A car's shock absorber changes its length by screwing its body, threaded M52 x 2, into this part, which links the body to the lower eye and carries blows of 18 kN along its axis. Taking the upper face of the end disc (51.6 mm across, 6 mm thick, to be joined all round) as datum, the body's foot moves from 0 to 81 mm above it; the foot has a plain tail 49 mm across and 10 mm long, full thread starts 12 mm up, and 25 mm of thread must still be inside at the highest setting. A lock ring 68 mm across jams on the upper end, the parts see salt and road water, and 20,000 are needed a year.

The length follows from the travel: 81 + 12 + 25 = 118 mm above the disc. Another 8 mm below takes the disc, sunk 2 mm so that the weld has a corner to lie in. That makes 126 mm.

It is turned from S355 tube, which welds well, and painted with the finished mount. The outside is 57 mm, so 2.5 mm of wall remains outside the thread: 18 kN over 428 mm² is 42 MPa. The end is also wide enough for the lock ring to jam on.

The thread fills the upper 108 mm. Between it and the disc's 52 mm seat lies 10 mm of plain 50 mm bore, which takes the body's tail at the lowest setting and keeps the thread away from the weld. A 1.2 mm chamfer at the mouth starts the body, and the lower outside edge is rounded by 1.5 mm.

CAD program (CadQuery, mm):

```python
"""Mount sleeve. Its lower end is at z = 0, and the end disc's upper face at z = 8."""

from math import radians, tan
import cadquery as cq

EDGE = 0.5  # chamfer on turned edges
DISC_D = 52
DISC_T = 6
DISC_SINK = 2
MOUNT_D = 57
MOUNT_L = 126
MOUNT_ROUND = 1.5
MOUNT_THREAD_L = 108
BODY_D, BODY_PITCH, FLANKS = 52, 2, 60  # M52 x 2, the adjusting screw for preload and height
BODY_MINOR = BODY_D - BODY_PITCH
NUT_FLAT = 0.25
THREAD_LEAD = 1.2  # chamfer at its mouth


def thread_groove(root, flat, depth, start, end):
    """The adjusting thread's groove, turn by turn; its depth is negative in a nut."""
    mouth, half = root + 2 * depth, flat / 2 + abs(depth) * tan(radians(FLANKS / 2))
    turn = (
        cq.Workplane("XZ")
        .polyline([(root / 2, -flat / 2), (mouth / 2, -half), (mouth / 2, half), (root / 2, flat / 2)])
        .close()
        .sweep(cq.Wire.makeHelix(BODY_PITCH, BODY_PITCH, BODY_D / 2), isFrenet=True)
        .val()
    )
    turns = round((end - start) / BODY_PITCH)
    return cq.Workplane("XY").newObject(
        [turn.moved(cq.Location(cq.Vector(0, 0, start + i * BODY_PITCH))) for i in range(turns)]
    )


def nut_groove(start, end):
    return thread_groove(BODY_D, NUT_FLAT, -0.55 * BODY_PITCH, start, end)


result = (
    cq.Workplane("XY")
    .circle(MOUNT_D / 2)
    .extrude(MOUNT_L)
    .faces("<Z")
    .edges()
    .fillet(MOUNT_ROUND)
    .faces(">Z")
    .edges()
    .chamfer(EDGE)
    .faces(">Z")
    .workplane()
    .cskHole(BODY_MINOR, BODY_MINOR + 2 * THREAD_LEAD, 90)
    .cut(cq.Workplane("XY").circle(DISC_D / 2).extrude(DISC_SINK + DISC_T))
    .cut(nut_groove(MOUNT_L - MOUNT_THREAD_L, MOUNT_L + BODY_PITCH))
)
```
